A crank with a 12 mm throw rocks the forearm of a display robot through this link, 31 mm from pin to pin. The rocker's pin runs 31 mm from the elbow's axis, and the crank's axis is 42 mm from it. Crank and rocker are each 10 mm thick and carry bushes with an 8 mm bore, 10 mm long; the link runs 0.5 mm beside the rocker and 3 mm beside the crank, and holds both hardened 8 mm pins, which stick out to one side. A clutch limits the force to 650 N, push or pull. Its round flange, 34 mm across, turns on the elbow's axis in the link's own plane and must stay clear. Two per robot make twelve a year.

Width is the tight dimension. At the closest point the link's middle line passes 26.3 mm from the elbow's axis, and the clutch's flange takes 17 mm of that. A bar 16 mm wide with round ends clears it by 1.3 mm.

The pins stand out on one side, so the force tries to tilt them in the link. The bar is therefore 8 mm thick, which gives each pin a press fit as long as its diameter. The pins measure 8.03 mm and the holes are reamed to 8 mm.

Strength follows easily. Beside a hole, 8 × 8 mm remain, so 650 N gives 10 MPa. The force acts in the middle of the crank, 12 mm from the bar's own middle, so it also bends the bar, with 650 N × 12 mm = 7.8 N m. That adds 91 MPa beside the hole, about 100 MPa in all, and S355 yields at 355 MPa. Of the two pins the crank's bends most, with 650 N × 8 mm = 5.2 N m, about 103 MPa.

S355 plate, cut by laser, reamed and blackened, is the plain choice for a flat bar with two holes.

CAD program (build123d, mm):

```python
"""Elbow link."""

from collections import namedtuple
from build123d import *

Motor = namedtuple("Motor", "length width height nose can can_l can_drop shaft out holes_x holes_y screw pin")
Drive = namedtuple("Drive", "crank link rocker centres hub motor turn plate bearing home home_shift lobe park_side")
X, Y, Z = Vector(1, 0, 0), Vector(0, 1, 0), Vector(0, 0, 1)
HIGH = (Align.CENTER, Align.CENTER, Align.MAX)
ELBOW_MOTOR = Motor(58, 40, 33, 18, 36, 57, 19, 8, 18, (13, -35), 15, 4, 3)
ELBOW = Drive(12, 31, 31, 42, 10, ELBOW_MOTOR, 180, 6, "F698", -70, -2, None, -1)
LINK_T = 8
LINK_END = 8
LINK_PIN = 8


def spot(at=(0, 0, 0), z=Z, x=None):
    """A place whose own z axis points along z."""
    z = Vector(z)
    return Location(Plane(origin=Vector(at), x_dir=Vector(x) if x else Y if abs(z.X) > 0.9 else X - z * z.X / z.dot(z), z_dir=z))


def on(normal, *points):
    return [spot(p, normal) for p in points]


def holes(spots, d, depth):
    with Locations(*spots):
        Cylinder(d / 2, depth, align=HIGH, mode=Mode.SUBTRACT)


drive = ELBOW

with BuildPart() as bar:
    with BuildSketch():
        SlotCenterPoint((drive.link / 2, 0), (drive.link, 0), 2 * LINK_END)
    extrude(amount=LINK_T)
    holes(on(Z, (0, 0, LINK_T), (drive.link, 0, LINK_T)), LINK_PIN, LINK_T)

result = bar.part
```
